- Joins a drone's motor to the clamp at the end of its arm.
- Datum: motor axis; x points outward along the arm, so the arm lies toward -x.
- Motor: four M3 screws on a 25 mm circle, at 45 degrees to x, through a spacer 34 outside and 11 inside.
- Arm clamp: M2.5 screws at (-49.5, ±9) and (-38, ±9). It supports the plate from x = -54 to -33.
- Plastic cap over the plate: M2.5 screws at (0, ±14) and (-49.5, 0). Inside, it is 22.2 mm in radius round the motor and 12.0 mm to each side along the arm, ending at x = -54.2, with 0.9 mm corner radii.
- A lamp's lead passes at (-31, 0) in a sleeve of 6 mm.
- Load: 34 N of thrust along the motor axis. It lifts the plate off the clamp on the two front arms, and presses it onto the clamp on the two rear arms.
- Outdoors, with rotor vibration. 800 a year.

Thrust bends the plate most on the front arms, where it lifts the plate off the clamp's edge and only the screws hold it. The weakest section is at the nearer pair, 38 mm from the motor axis, where 23.7 mm of width less two holes of 2.9 mm leaves 17.9 mm. In 2.66 mm sheet the stress is 34 x 38 / (17.9 x 2.66² / 6) = 61 MPa, low for 6061-T6 even under vibration. At the lamp's hole, 31 mm from the axis, 24 mm less 6 mm leaves 18 mm, and the stress is 50 MPa. A 1.9 mm sheet would carry 120 MPa at the screws and be only 36% as stiff, which matters for a part that holds a spinning rotor.

The piece is flat and all its holes go straight through, so it is cut by laser, deburred and anodised.

The outline follows the cap's inside with about 0.2 mm of clearance: a radius of 22.05 mm round the motor, drawn in by smooth curves to 23.7 mm wide along the arm. The two tail corners have the cap's 0.9 mm radius, so they don't foul it. An 11 mm hole in the middle continues the spacer's bore.

The part in CadQuery (millimetres):

```python
"""Motor plate."""

import math
import cadquery as cq

CLEAR = {2: 2.4, 2.5: 2.9, 3: 3.4}
COVER_GAP = 0.2
CLAMP_SCREWS = [(x, s * 9) for x in (-49.5, -38) for s in (1, -1)]
PLATE_T = 2.66
SPACER_BORE = 11
CAP_R, CAP_HALF, CAP_END, CAP_BLEND = 24, 13.8, -56, 40
CAP_WALL = 1.6
CAP_LEAN = 0.15
CAP_SCREWS = [((0, 14), 23), ((0, -14), 23), ((-49.5, 0), 20.5)]  # place, height of the seat
CAP_FILLET = 0.9  # the cap's inside corners
MOTOR_PCD = 25


def polar(r, angle, centre=(0, 0)):
    return centre[0] + r * math.cos(math.radians(angle)), centre[1] + r * math.sin(math.radians(angle))


def bolt_circle(pcd, count, start=0):
    return [polar(pcd / 2, start + 360 * k / count) for k in range(count)]


def mount_plan(inset, narrow=None):
    """Outline of the mount cap, drawn in by inset at the motor and by narrow along the tail."""
    narrow = inset if narrow is None else narrow
    r, half, end, blend = CAP_R - inset, CAP_HALF - narrow, CAP_END + narrow, CAP_BLEND + narrow
    waist = -math.sqrt((r + blend) ** 2 - (half + blend) ** 2)
    x, y = waist * r / (r + blend), (half + blend) * r / (r + blend)
    return (
        cq.Workplane("XY")
        .moveTo(end, -half)
        .lineTo(waist, -half)
        .tangentArcPoint((x, -y), relative=False)
        .threePointArc((r, 0), (x, y))
        .tangentArcPoint((waist, half), relative=False)
        .lineTo(end, half)
        .close()
    )


MOTOR_HOLES = bolt_circle(MOTOR_PCD, 4, 45)
LAMP_HOLE, LAMP_HOLE_D = (-31, 0), 6

plate = (
    mount_plan(CAP_WALL + CAP_LEAN + COVER_GAP)
    .extrude(PLATE_T)
    .edges("|Z and <X")
    .fillet(CAP_FILLET)  # they lie in the cap's corners
    .faces(">Z")
    .workplane(origin=(0, 0, 0))
    .hole(SPACER_BORE)
    .pushPoints(MOTOR_HOLES)
    .hole(CLEAR[3])
    .pushPoints(CLAMP_SCREWS + [at for at, _ in CAP_SCREWS])
    .hole(CLEAR[2.5])
    .pushPoints([LAMP_HOLE])
    .hole(LAMP_HOLE_D)
)

result = plate
```
